- The load-bearing member inside a pedalling robot's thigh; a printed skin is screwed over it.
- Datum: the hip's axis, in the leg's middle plane. The knee's axis is parallel to it, 318 mm away.
- Hip: 10 mm journal in two flanged bushes, 14 mm outside, one pushed in from each side.
- Knee: a 10 mm pin, 40 mm long, fixed in this part. Between its ends turns the shank's tongue, 35 mm wide, bush flanges 35.6, radius 42.
- The knee bends up to 106°. Leave 25 mm beyond the tongue's radius for a trapped finger.
- The skin's bosses land 20 mm either side of the middle plane, with tapping screws from both sides: 4.2 mm at 150, 2.9 mm at 195.
- Load: a guest leans 100 N on the front of the thigh, at the middle of its length. Motion is slow, 12 cycles a minute.
- 60 a year.

The knee wants a fork 36 mm wide inside and 40 outside, and the skin wants faces 40 mm apart. Rectangular tube, 40 x 25 x 2, gives both from stock. In 6061-T6 it is light and needs no coating under the skin.

It is sawn to 346 mm, 14 mm beyond each axis. At the knee only the front and back walls are milled away, with 4 mm corners; the two side walls run on as the fork. They start 67 mm before the pin: 42 for the tongue plus 25 for a finger.

The fork's root is the weak section. The lean puts 50 N on the knee pin, 67 mm away, so the two walls see 3,350 N mm on 417 mm³, or 8 MPa.

The 14 mm bush holes and 10 mm pin holes are reamed through both walls in one pass, so each pair lines up. The pilots are 3.4 and 2.3 mm.

CAD program (build123d, mm):

```python
"""Thigh link."""

from collections import namedtuple
from build123d import *

Z = Vector(0, 0, 1)
SIDES = (-1, 1)  # toward -z, toward +z
BASE = (Align.CENTER, Align.CENTER, Align.MIN)
CUT = Mode.SUBTRACT
Drilled = namedtuple("Drilled", "at along d depth tap tap_depth pitch", defaults=(0, 0, 0))
TAPPING_PILOT = 3.4
THIGH, SHANK = 318, 248
THIGH_SCREW = 150
SMALL_THIGH_SCREW = 195
SHANK_SCREWS = (85, 195)
TONGUE_R = 42
FINGER_GAP = 25
KNEE_SLOT = TONGUE_R + FINGER_GAP
THIGH_LINK, SHANK_LINK, LINK_WALL, LINK_END = (40, 25), (30, 20), 2, 14  # wide, deep
PIN = 10
BUSH_D = 14
FORK_R = 4  # corners of the links' forks


def link_holes(link, bush, pin, screws):
    wide = link[0]
    return [Drilled((bush, 0, wide / 2), -Z, BUSH_D, wide), Drilled((pin, 0, wide / 2), -Z, PIN, wide)] + [Drilled((x, 0, wide / 2), -Z, TAPPING_PILOT, wide) for x in screws]


THIGH_LINK_HOLES, SHANK_LINK_HOLES = link_holes(THIGH_LINK, 0, THIGH, [THIGH_SCREW]), link_holes(SHANK_LINK, 0, SHANK, SHANK_SCREWS)
THIGH_LINK_HOLES += [Drilled((SMALL_THIGH_SCREW, 0, s * THIGH_LINK[0] / 2), -s * Z, 2.3, 2 * LINK_WALL) for s in SIDES]


def drill(holes):
    """Cuts the listed holes in the part being built; a tapped one at its major diameter."""
    for hole in holes:
        with Locations(Plane(hole.at, z_dir=hole.along)):
            Cylinder(hole.d / 2, hole.depth, align=BASE, mode=CUT)
            if hole.tap:
                Cylinder(hole.tap / 2, hole.tap_depth, align=BASE, mode=CUT)


link = THIGH_LINK
length = THIGH
fork = KNEE_SLOT
holes = THIGH_LINK_HOLES

wide, deep = link
with BuildPart() as tube:
    with BuildSketch(Plane.YZ.offset(-LINK_END)):
        Rectangle(deep, wide)
        Rectangle(deep - 2 * LINK_WALL, wide - 2 * LINK_WALL, mode=CUT)
    extrude(amount=length + 2 * LINK_END)
    with BuildSketch(Plane.XZ):
        with Locations((length + fork, 0)):
            RectangleRounded(4 * fork, wide - 2 * LINK_WALL, FORK_R)
    extrude(amount=deep, both=True, mode=CUT)
    drill(holes)

result = tube.part
```
